- Turns the lead screw that sets a mower's cutting height, at about 98 rpm and for seconds at a time.
- Screw end: 6 mm shaft with a flat 2.2 mm from its axis. The flat starts at a shoulder, which is z = 0; a retaining clip sits at z 6.
- Mating pinion: module 1, 17 teeth, 20°, axis 28.5 mm away, from z 0 to 5.5. Nothing else stops it from creeping up its shaft.
- A sensor below, 12.5 mm from the screw's axis, counts turns by a magnet 6 mm across and 3 thick, which this part must carry.
- Torque: 0.17 N m at most.
- Dry, inside a sealed housing; quiet running wanted.
- 20,000 a year.

At 28.5 mm centres and module 1, a 17-tooth pinion calls for 40 teeth here. The tooth force is only 0.17 / 0.020 = 8.5 N, about 4 MPa at the root, so unfilled PA6 is strong enough and runs quietly. All teeth are moulded in one cavity.

The gear is 6 mm wide between the screw's shoulder and the clip. Its bore is 0.09 mm under the shaft, with a flat that carries the torque.

A flange 1.5 mm thick and 43 mm across lies on top of the teeth. It reaches 2.5 mm over the pinion's teeth and keeps the pinion on its shaft.

Between hub and rim the body is cored to a 3 mm web, so that thick plastic does not sink and pull the teeth out of round. A small boss rises from the web over a 6.15 mm pocket, open below, which takes the magnet with its face towards the sensor.

The part in build123d (millimetres):

```python
"""Height gear."""

import math
from build123d import *

UP = (Align.CENTER, Align.CENTER, Align.MIN)
SUB = Mode.SUBTRACT
SIDES = (-1, 1)


def tan(degrees):
    return math.tan(math.radians(degrees))


def polar(r, degrees):
    return r * math.cos(math.radians(degrees)), r * math.sin(math.radians(degrees))


def shifted(points, by):
    """An anticlockwise outline of (x, y, corner radius), moved outward."""
    out = []
    for a, p, b in zip([points[-1], *points], points, [*points[1:], points[0]]):
        u, v = Vector(p[0] - a[0], p[1] - a[1]).normalized(), Vector(b[0] - p[0], b[1] - p[1]).normalized()
        step = Vector(u.Y + v.Y, -u.X - v.X) * (by / (1 + u.dot(v)))
        radius = p[2] if len(p) > 2 else 0
        out.append((p[0] + step.X, p[1] + step.Y, max(radius + math.copysign(1, u.cross(v).Z) * by, 0.3) if radius else 0))
    return out


def outline(points, by=0.0, z=0.0):
    """The closed wire through (x, y, corner radius), moved outward by some millimetres, at a height."""
    turn = sum(a[0] * b[1] - b[0] * a[1] for a, b in zip(points, [*points[1:], points[0]]))
    points = shifted(points if turn > 0 else points[::-1], by)
    corners = []
    for a, p, b in zip([points[-1], *points], points, [*points[1:], points[0]]):
        here = Vector(p[0], p[1], z)
        u, v = (Vector(q[0] - p[0], q[1] - p[1]).normalized() for q in (a, b))
        half = math.radians(u.get_angle(v) / 2)
        back = p[2] / math.tan(half)
        corners.append((here + u * back, here + (u + v).normalized() * (p[2] / math.sin(half) - p[2]), here + v * back) if p[2] else (here, None, here))
    edges = []
    for (start, middle, end), following in zip(corners, [*corners[1:], corners[0]]):
        edges += [Edge.make_three_point_arc(start, middle, end)] if middle is not None else []
        edges += [Edge.make_line(end, following[0])] if (following[0] - end).length > 1e-6 else []
    return Wire(edges)


def prism(points, z0, z1, draft=0.0, by=0.0):
    """An outline drawn from z0 to z1; it narrows toward z1 by the draft, in degrees."""
    if not draft:
        return Solid.extrude(Face(outline(points, by, z0)), (0, 0, z1 - z0))
    return Solid.make_loft([outline(points, by, z0), outline(points, by - abs(z1 - z0) * tan(draft), z1)], ruled=True)


def oblong(x0, x1, y0, y1, r=0):
    return [(x0, y0, r), (x1, y0, r), (x1, y1, r), (x0, y1, r)]


def block(x0, x1, y0, y1, z0, z1, draft=0.0, r=0):
    return prism(oblong(min(x0, x1), max(x0, x1), min(y0, y1), max(y0, y1), r), z0, z1, draft)


def post(x, y, z0, z1, d, draft=0.0):
    """A round post or hole of diameter d at z0, which narrows toward z1 by the draft."""
    seat = Plane((x, y, z0), x_dir=(1, 0, 0), z_dir=(0, 0, z1 - z0))
    return Solid.make_cone(d / 2, d / 2 - abs(z1 - z0) * tan(draft), abs(z1 - z0), seat) if draft else Solid.make_cylinder(d / 2, abs(z1 - z0), seat)


def lathe(points):
    """A half section of (radius, z, corner radius), turned about z."""
    return Solid.revolve(Face(outline(points)).transform_shape(Plane.XZ.reverse_transform), 360, Axis.Z)


MODULE = 1
GEAR_TEETH = 40
GEAR_W = 6
GEAR_MAGNET_R = 12.5
GEAR_FLANGE = 1.5
JOURNAL_D = 6
SCREW_FLAT = 2.2


def spur_gear(teeth, shaft, flat, wide):
    """Involute teeth of 20 degrees with 0.15 of backlash to the pair, on a bore with a flat."""
    pitch = MODULE * teeth / 2
    base, root, tip = pitch * math.cos(math.radians(20)), pitch - 1.25 * MODULE, pitch + MODULE
    involute = lambda r: math.tan(math.acos(min(base / r, 1))) - math.acos(min(base / r, 1))
    half = lambda r: math.degrees((math.pi * MODULE / 2 - 0.075) / (2 * pitch) + involute(pitch) - involute(r))
    with BuildPart() as p:
        with BuildSketch():
            with BuildLine():
                for k in range(teeth):
                    a = 360 * k / teeth
                    for s in SIDES:
                        start = max(base, root)
                        Spline(*[polar(r, a + s * half(r)) for r in (start, (start + pitch) / 2, pitch, (pitch + tip) / 2, tip)])
                        if start > root:
                            Line(polar(root, a + s * half(root)), polar(start, a + s * half(start)))
                    Line(polar(tip, a - half(tip)), polar(tip, a + half(tip)))
                    Line(polar(root, a + half(root)), polar(root, a + 360 / teeth - half(root)))
            make_face()
        extrude(amount=wide)
        add(post(0, 0, -1, GEAR_W + 1, shaft - 0.09) - block(flat - 0.04, 5, -5, 5, -2, GEAR_W + 2), mode=SUB)
    return p.part


def ring(bore, outside, high):
    with BuildPart() as p:
        Cylinder(outside / 2, high, align=UP)
        if bore:
            Cylinder(bore / 2, high, align=UP, mode=SUB)
    return p.part


with BuildPart() as p:
    add(spur_gear(GEAR_TEETH, JOURNAL_D, SCREW_FLAT, GEAR_W))
    add(ring(20, MODULE * (GEAR_TEETH + 3), GEAR_FLANGE).translate((0, 0, GEAR_W)))  # it keeps the pinion on its shaft
    add(lathe([(5.6, GEAR_W + 2), (5.7, 3), (16.4, 3), (16.5, GEAR_W + 2)]), mode=SUB)
    add(post(-GEAR_MAGNET_R, 0, 2, 4.5, 9))
    add(post(-GEAR_MAGNET_R, 0, -1, 3, 6.15), mode=SUB)

result = p.part
```
